- Job: covers the end of a small steel handle bar so that fingers can push on it in comfort, and stops the bar's slide against a screw head.
- Bar: 3.5 mm diameter, end chamfered 0.6 mm. From 2 to 5 mm behind its tip it is pinched to 4.4 mm wide and 2.5 mm thick; this part must be hidden.
- Head's cross hole: 3.8 mm.
- Beside the head, the bar's axis runs 4.4 mm from a painted casting, which the cap must clear.
- Finger push: 30 N. Skin, sweat and a little oil.
- Pushed on by hand, with no glue.
- 400,000 a year, four to a product.

A soft sleeve with a domed end is enough. I mould it in TPE over a core pin, parted and gated at the mouth, so the finger end carries no gate mark.

The bore is plain, 3.3 mm, and stretches over the 3.5 mm bar. Around the pinched part it stretches about 12 %, and that wider steel helps to hold it on. The bore is 8.65 mm deep including its dome, so the bar can enter by 8 mm and the pinched part is well covered.

The outside is 6 mm, growing to 6.2 at the mouth as draft. That is too big for the 3.8 mm hole, and it clears the casting by about 1.3 mm with the bar centred in its hole, or about 1 mm where the pinched part widens it. The wall is an even 1.35 mm round sleeve and dome, apart from the draft, so it fills and cools evenly.

The model, in CadQuery:

```python
"""End cap. A plain soft sleeve with a domed end; its mouth lies at z = 0."""

from math import radians, sqrt, tan
import cadquery as cq

CAP_D = 6
CAP_L = 10
CAP_BORE = 3.3
CAP_DRAFT = 0.7

r, bore, dome = CAP_D / 2, CAP_BORE / 2, CAP_L - CAP_D / 2
c45 = sqrt(0.5)

cap = (
    cq.Workplane("XZ")
    .moveTo(bore, 0)
    .lineTo(r + dome * tan(radians(CAP_DRAFT)), 0)
    .lineTo(r, dome)
    .threePointArc((r * c45, dome + r * c45), (0, CAP_L))
    .lineTo(0, dome + bore)
    .threePointArc((bore * c45, dome + bore * c45), (bore, dome))
    .close()
    .revolve(360, (0, 0, 0), (0, 1, 0))
)

result = cap
```
